Design the head of a jointed wooden figure for drawing practice. The body measures about 190 mm from sole to crown and should have adult proportions.

Measured from the centre of the neck ball:
- The neck ball is 12 mm across and bored through. Its spherical surface starts 3.35 mm from its axis.
- A screw eye with a 1.8 mm thread pulls the head down with 10.2 N. Its ring lies at the ball's centre and its tip 17.3 mm above.
- The head tilts 20 degrees each way on the ball and turns all round. Its seat must not run over the edge of the ball's bore.

Nothing but friction keeps it in place. Handled often, indoors. Yearly need: 100,000.

An adult is about seven and a half heads tall, so I make this one 25.5 mm long. I turn it from maple: a half sphere of 10.2 mm radius on top, and one arc down to a chin of 5.5 mm radius.

The chin's height follows from the tilt. The cup's rim lies 3.5 mm above the ball's centre, 54 degrees from the axis. The ball's bore ends at 34 degrees, so the rim can move 20 degrees before it runs over the edge. The chin's outer edge is rounded by 0.5 mm, and the cup's rim stays sharp.

A 4 mm recess removes the middle of the cup. From its floor a 1.4 mm pilot goes 11.3 mm into solid wood, so that the eye's thread bites for about 10.8 mm and its tip stays off the bottom.

With friction of 0.3 the seat holds 0.3 × 10.2 × 6 = 18 N mm. A 4 g head asks for less than 1.

The model, in FreeCAD:

```python
"""Head."""

import FreeCAD as App
import Part
from FreeCAD import Vector
from math import dist, radians, sqrt, tan

edge = 0.5  # rounding of the chin's outer edge
pilot_spare = 0.5
limb_bore_d = 4
neck_r = 6
head_r, head_top, chin_r, chin_z = 10.2, 29, 5.5, 3.5
eye_wire = 1.6
eye_r = 1.8
eye_l = 16.4
eye_pilot_d = 1.4
eye_off = eye_r - eye_wire / 2 - 0.1
eye_depth = eye_off + eye_l + pilot_spare


def meets(r, side):
    """Where a ball of radius r meets a bore of radius side, or a face that far from its centre."""
    return sqrt(r * r - side * side)


def bow(point, crest):
    """Radius of the arc through point that runs parallel to the axis at crest."""
    return dist(point, crest) ** 2 / (2 * (crest[0] - point[0]))


def drill_point(d):
    return d / 2 / tan(radians(118 / 2))


def arc(start, end, centre):
    """The shorter arc from start to end about centre, all given as (radius, height)."""
    a, b, c = Vector(0, *start), Vector(0, *end), Vector(0, *centre)
    middle = c + (a + b - c * 2).normalize() * dist(start, centre)
    return Part.Arc(a, middle, b).toShape()


head_floor = neck_r + 0.5  # relief over the cup

bore, chin, crest = limb_bore_d / 2, (chin_r, chin_z), (head_r, head_top - head_r)

# rounding of the chin, between its flat and the bowed side
bow_r = bow(chin, crest)
bow_x, bow_z = head_r - bow_r, crest[1]
round_z = chin_z + edge
round_x = bow_x + meets(bow_r - edge, bow_z - round_z)
reach = bow_r / (bow_r - edge)
round_end = (bow_x + (round_x - bow_x) * reach, bow_z + (round_z - bow_z) * reach)

# pilot hole for the screw eye
pilot = Part.makePolygon([
    Vector(0, 0, head_top),
    Vector(0, 0, eye_depth + drill_point(eye_pilot_d)),
    Vector(0, eye_pilot_d / 2, eye_depth),
    Vector(0, eye_pilot_d / 2, head_floor),
    Vector(0, bore, head_floor),
    Vector(0, bore, meets(neck_r, bore)),
])

# cup
cup_rim = (meets(neck_r, chin_z), chin_z)
cup = arc((bore, meets(neck_r, bore)), cup_rim, (0, 0))

# chin, side and crown
outside = [
    Part.LineSegment(Vector(0, *cup_rim), Vector(0, round_x, chin_z)).toShape(),
    arc((round_x, chin_z), round_end, (round_x, round_z)),
    arc(round_end, crest, (bow_x, bow_z)),
    arc(crest, (0, head_top), (0, crest[1])),
]

profile = Part.Face(Part.Wire(pilot.Edges + [cup] + outside))
result = profile.revolve(Vector(0, 0, 0), Vector(0, 0, 1), 360)
Part.show(result)
```
